The hub joins a hand mixer's beater shaft to its two crossed wire loops, and works in food. Measured up from the shaft's lower end, the 5 mm stainless shaft is knurled where the hub grips it and has a head that widens from 7.2 to 9.6 mm at 2 mm, stays so to 3.5 mm, and tapers back to 5 mm at 9 mm. The four ends of the 2 mm loop wires stand round it at 90 degrees, starting 4.4 mm from the axis at 8.8 mm up, and leave outward and down past a bend 6.8 mm out at 2 mm up. The loops reach 25 mm from the axis and 77 mm below the shaft's lower end. It must pass 0.85 N m from shaft to wires and hold them for good, with no gaps that trap batter; 600,000 a year.

Four bent wire ends and a headed shaft can be locked together in one shot by moulding the hub round them. I choose acetal, which is tough and takes washing-up water.

The batter pushes on the loops about 25 mm from the axis, so the torque puts 0.85 N m / (4 x 25 mm) = 8.5 N on each wire, some 40 mm beyond the hub. The hub holds about 9 mm of each wire, and the bending at the middle of that length is 8.5 N x 44.5 mm = 380 N mm. On 2 mm wire this presses the acetal with up to 6 x 380 / (2 x 9^2) = 14 MPa, and the force itself adds 8.5 / (2 x 9) = 0.5 MPa. Together that is under a quarter of acetal's yield strength of some 65 MPa, so it holds. The shaft's widened head sits wholly inside, so the hub can't pull off; the shaft's knurl passes the torque, and the bends in the wires keep them from drawing out.

Outside, the hub is a 17 mm ball that tapers up to 7 mm at the shaft, 18 mm high in all. The ball gives cover where the wires spread, and the taper follows them inward and sheds batter. Mould jaws close on the two planes in which the wires lie, so each wire leaves the hub on a parting line.

The part in FreeCAD (millimetres):

```python
"""Beater hub. Z runs up the shaft's axis; the shaft's lower end is at z = -123."""

import math
import FreeCAD as App
import Part
from FreeCAD import Vector

SHAFT_D = 5
SHAFT_END = -123
SHAFT_HEAD = [(3.6, SHAFT_END), (4.8, -121), (4.8, -119.5), (SHAFT_D / 2, -114)]  # radius, z: it fills the hub and locks it on
BALL_Z, BALL_D, BALL_TOP = -120, 17, -108.5
LOOP_WIRE = 2
LOOP_BENDS = [(4.4, -114.2), (6.8, -121), (23, -140)]  # radius from the axis, z
LOOP_BEND_R = 4


def ball_point(angle):
    a = math.radians(angle)
    return Vector(BALL_D / 2 * math.cos(a), 0, BALL_Z + BALL_D / 2 * math.sin(a))


def hub_form():
    bottom = ball_point(-50)
    top = ball_point(23)
    ball = Part.Arc(bottom, ball_point(-13.5), top).toShape()
    outline = Part.makePolygon(
        [top, Vector(SHAFT_D / 2 + 1, 0, BALL_TOP), Vector(SHAFT_D / 2, 0, BALL_TOP)]
        + [Vector(r, 0, z) for r, z in SHAFT_HEAD[::-1]]
        + [Vector(0, 0, SHAFT_END), Vector(0, 0, bottom.z - 0.2), bottom]
    )
    face = Part.Face(Part.Wire([ball] + outline.Edges))
    return face.revolve(Vector(0, 0, 0), Vector(0, 0, 1), 360)


def make_loop_leg():
    start, corner, end = [Vector(r, 0, z) for r, z in LOOP_BENDS]
    to_start = (start - corner).normalize()
    to_end = (end - corner).normalize()
    half = to_start.getAngle(to_end) / 2

    # the bend, tangent to both straights
    bend_start = corner + to_start * (LOOP_BEND_R / math.tan(half))
    bend_end = corner + to_end * (LOOP_BEND_R / math.tan(half))
    bend_mid = corner + (to_start + to_end).normalize() * (LOOP_BEND_R / math.sin(half) - LOOP_BEND_R)

    path = Part.Wire([
        Part.LineSegment(start, bend_start).toShape(),
        Part.Arc(bend_start, bend_mid, bend_end).toShape(),
        Part.LineSegment(bend_end, end).toShape(),
    ])
    profile = Part.Wire([Part.makeCircle(LOOP_WIRE / 2, start, corner - start)])
    return path.makePipeShell([profile], True, False)


result = hub_form()
leg = make_loop_leg()
for angle in (45, 135, 225, 315):
    result = result.cut(leg.rotated(Vector(0, 0, 0), Vector(0, 0, 1), angle))

Part.show(result)
```
